We need a trim piece that closes the gap behind a toy robot's neck. Datum: the neck axis at the torso's neck plate; x sideways, y backward, z up, in mm.

- The torso's back lies under it. Half width and depth are 46 and 27 at z 1.5, 41.5 and 19 at z 7.5, 36 and 10 at z 11.
- That surface has two blind holes, 3.0 across, along y at x ±32, z 3.2. They run in to y 17.2, and are 3.2 across outside y 21. The surface slopes there, so each mouth lies at about y 22 on its low side and y 18.4 on its high side.
- Shoulder balls of radius 31.3 sit at x ±60, y 0, z −12.5.
- A flat battery housing ends below at z −1, its face at y 41.
- The front collar ends at y 0, from x ±30 to ±37 and up to z 12.9.
- The head turns 20° each way inside a radius of 29. Its ear caps sweep over at z 14.5.

It carries no working load, but must stay on when the robot is dropped or picked up by the neck. Indoor use; 100,000 a year.

This is a visible cover with no working load, so it is injection-moulded ABS, coloured through and 1.8 mm thick. It is an open half ring that leaves the mould along y.

- **Head side:** the bore is 62 across, which leaves 2 mm round the turning head. The top stops at z 13.5, 1 mm under the ear caps.
- **Torso side:** the underside follows the torso with 0.1 mm of air and the shoulder balls with 0.2. The wall runs out where the shoulders rise through it; the rim above goes on to y 0, where it meets the front collar. At the bottom the back reaches y 41, flush with the battery housing.
- **Fixing:** two pegs of 3.02 press into the blind holes, so no screw shows. Each is straight for 2.8 mm from its tip and has four small crush ribs, 3.2 across, which take up the spread of moulded holes. The tips are chamfered to find them. They lie at y 15.5, so the straight 2.8 mm ends at y 18.3 and lies in the hole all round, even at the top of each sloping mouth. With tips at y 18.2, to suit holes that end at y 17.2, the torso would cover only 0.2 mm of the peg there, and one of the four ribs would miss the hole. The torso's designer is asked to take the holes 2.7 mm deeper before the moulds are made, still blind: their floor from y 17.2 to y 14.5, and the start of their 3.2 width from y 21 to y 18.3. Without that the pegs would meet the floor 1.7 mm before the collar is home. Drop tests must show whether the grip is enough.

CAD program (CadQuery, mm):

```python
"""Back collar.

It is drawn in u, v and w: u is the brief's x, v is its z + 283.5, and w is its y.
The last line mirrors it, so the finished solid's Z is -y.
"""

import math
import cadquery as cq

WALL = 1.8
SKIN_DRAFT = 1.5
DRAFT = 1.0
RIB_DRAFT = 0.6
SHUT_DRAFT = 4  # where the cavity shuts on the core, and on the edges of the windows there
ROOT = -1.5  # skins begin this far beyond the parting
TOP = 50  # above every shell
GAP = 0.2  # between mouldings that nest or run
PEG_D, PEG_GRIP = 3, 2.8
PEG_PRESS, CRUSH, CRUSH_RIB_D = 0.02, 0.2, 0.6  # a cover's peg over its hole; the same for its four crush ribs
TORSO_ROWS, TORSO_N = ((199.7, 35, 23), (208, 38.5, 27), (218, 45, 31.5), (228, 52, 35), (238, 55.5, 37.5), (252, 56.5, 39), (266, 55, 37.5), (277, 51, 33), (285, 46, 27), (291, 41.5, 19), (294.5, 36, 10)), 2.8
SOCKET, SOCKET_R = (60, 271), 31.3
HOOD_ROWS, HOOD_N, HOOD_BORE = ((283.6, 39, 41), (290, 38, 40.5), (295, 36.5, 39), (297, 34.5, 36.5)), 2.6, 62
HOOD_PEGS, HOOD_PEG_W = [(32, 286.7), (-32, 286.7)], 15.5  # so deep that the sloping torso covers the whole grip


def tan(degrees):
    return math.tan(math.radians(degrees))


def polar(radius, degrees):
    return radius * math.cos(math.radians(degrees)), radius * math.sin(math.radians(degrees))


def running(steps):
    """The distance run at the start and after each step."""
    run = [0]
    for step in steps:
        run.append(run[-1] + step)
    return run


def passed(marks, s):
    """How many of the rising marks are at or before s."""
    return sum(mark <= s for mark in marks)


def peg(at, low):
    """A cover's peg: straight where it grips, and drafted from there to its root."""
    r, grip = (PEG_D + PEG_PRESS) / 2, low + PEG_GRIP
    body = (
        cq.Workplane("XZ", origin=(*at, 0))
        .polyline([(0, low), (r - 0.2, low), (r, low + 0.4), (r, grip), (r + (TOP - grip) * tan(RIB_DRAFT), TOP), (0, TOP)])
        .close()
        .revolve(360, (0, 0), (0, 1))
    )
    crush_ribs = (
        cq.Workplane("XY", origin=(*at, low + 0.5))
        .polarArray((PEG_D + CRUSH - CRUSH_RIB_D) / 2, 45, 360, 4, rotate=False)
        .circle(CRUSH_RIB_D / 2)
        .extrude(TOP - low - 0.5)
    )
    return body.union(crush_ribs)


def section(v, half, height, n, lean, shear):
    """Half a superellipse on its chord: n is 2 for an ellipse and 4 for a full shape."""
    rise = height - ROOT
    lean, fine = min(lean * rise, 0.6 * half), []
    for k in range(401):
        turn = k * math.pi / 400
        up = math.sin(turn) ** (2 / n) if 0 < k < 400 else 0
        across = math.copysign(abs(math.cos(turn)) ** (2 / n), math.cos(turn))
        fine.append(((half - lean * up) * across, v + shear * (ROOT + rise * up), ROOT + rise * up))
    run = running(map(math.dist, fine, fine[1:]))
    points = [cq.Vector(*fine[0])]
    for k in range(1, 12):
        s = run[-1] * k / 12
        i = passed(run, s) - 1
        a, b = cq.Vector(*fine[i]), cq.Vector(*fine[i + 1])
        points.append(a + (b - a) * ((s - run[i]) / (run[i + 1] - run[i])))
    points.append(cq.Vector(*fine[-1]))
    ways = [cq.Vector(-lean, way * rise * shear, way * rise).normalized() * (run[-1] / 12) for way in (1, -1)]
    return cq.Wire.assembleEdges([
        cq.Edge.makeSpline(points, tangents=ways, parameters=list(range(13)), scale=False),
        cq.Edge.makeLine(points[-1], points[0]),
    ])


def row_at(rows, v):
    """The row at v, on curves that pass through the given rows and don't overshoot them."""
    v = min(max(v, rows[0][0]), rows[-1][0])
    k = min(passed([r[0] for r in rows], v), len(rows) - 1)
    rate = lambda i, c: (rows[i][c] - rows[i - 1][c]) / (rows[i][0] - rows[i - 1][0])
    blend = lambda p, q: 2 * p * q / (p + q) if p * q > 0 else 0
    slope = lambda i, c: rate(max(i, 1), c) if i in (0, len(rows) - 1) else blend(rate(i, c), rate(i + 1, c))
    h = rows[k][0] - rows[k - 1][0]
    t = (v - rows[k - 1][0]) / h
    return [(1 + 2 * t) * (1 - t) ** 2 * rows[k - 1][c] + t * (1 - t) ** 2 * h * slope(k - 1, c) + t * t * (3 - 2 * t) * rows[k][c] + t * t * (t - 1) * h * slope(k, c) for c in range(1, len(rows[0]))]


def hull(rows, n, inset=0.0, ends=None):
    """Half a smooth body through rows (v, half width, height), moved in by inset. ends: its first and last v, if they don't move with it."""
    first, last = ends or (rows[0][0] + inset, rows[-1][0] - inset)
    rolled = [polar(inset, 90 + 7.5 * k) for k in range(-12, 13)]
    pick = min if inset > 0 else max

    def row(v):
        near = [(row_at(rows, v + along), across) for along, across in rolled]
        return v, pick(r[0] - d for r, d in near), pick(r[1] - d for r, d in near)

    fine = [row(first + (last - first) * k / 150) for k in range(151)]
    run = running(math.hypot(b[0] - a[0], max(abs(b[1] - a[1]), abs(b[2] - a[2]))) for a, b in zip(fine, fine[1:]))
    count, laid = min(max(round(run[-1] / 6), 7), 20), []
    for s in (run[-1] * k / count for k in range(count + 1)):
        i = min(passed(run, s), 150)
        laid.append(row(fine[i - 1][0] + (fine[i][0] - fine[i - 1][0]) * (s - run[i - 1]) / (run[i] - run[i - 1])))
    wires = []
    for (v, half, height), a, b in zip(laid, [laid[0], *laid], [*laid[1:], laid[-1]]):
        steep = min(math.hypot(1, abs(b[1] - a[1]) / (b[0] - a[0])), 4)
        wires.append(section(v, half, height, n, tan(SKIN_DRAFT) * steep, tan(DRAFT) * (1 - 2 * (v - first) / (last - first))))
    return cq.Workplane(obj=cq.Solid.makeLoft(wires))


def hood_room():
    v0, v1 = HOOD_ROWS[0][0], HOOD_ROWS[-1][0]
    bore = cq.Workplane(cq.Plane((0, v0, 0), (0, 0, -1), (0, 1, 0))).circle(HOOD_BORE / 2).extrude(v1 + 4 - v0)

    # the shut-off is true to size at the parting
    low, high, spread = v0 - 2.5, v1 + 3, -ROOT * tan(SHUT_DRAFT)
    shut = (
        cq.Workplane("XY", origin=(0, (low + high) / 2, ROOT))
        .rect(120 + 2 * spread, high - low + 2 * spread)
        .extrude(TOP - ROOT, taper=SHUT_DRAFT)
    )

    ball = cq.Workplane(cq.Plane((*SOCKET, 0), (0, 0, -1), (1, 0, 0))).sphere(SOCKET_R + GAP)
    beyond = cq.Workplane("XY", origin=(0, 0, -80)).box(800, 800, 80, centered=(True, True, False))

    room = (
        hull(HOOD_ROWS, HOOD_N, WALL, (v0 - 2, v1 - WALL))
        .union(bore)
        .intersect(shut)
        .union(hull(TORSO_ROWS, TORSO_N, -GAP / 2))
        .union(ball)
        .union(ball.mirror("YZ"))
        .union(beyond)
    )
    for at in HOOD_PEGS:
        room = room.cut(peg(at, HOOD_PEG_W))
    return room


skin = hull(HOOD_ROWS, HOOD_N)
room = hood_room()

result = skin.cut(room).mirror("XY")
```
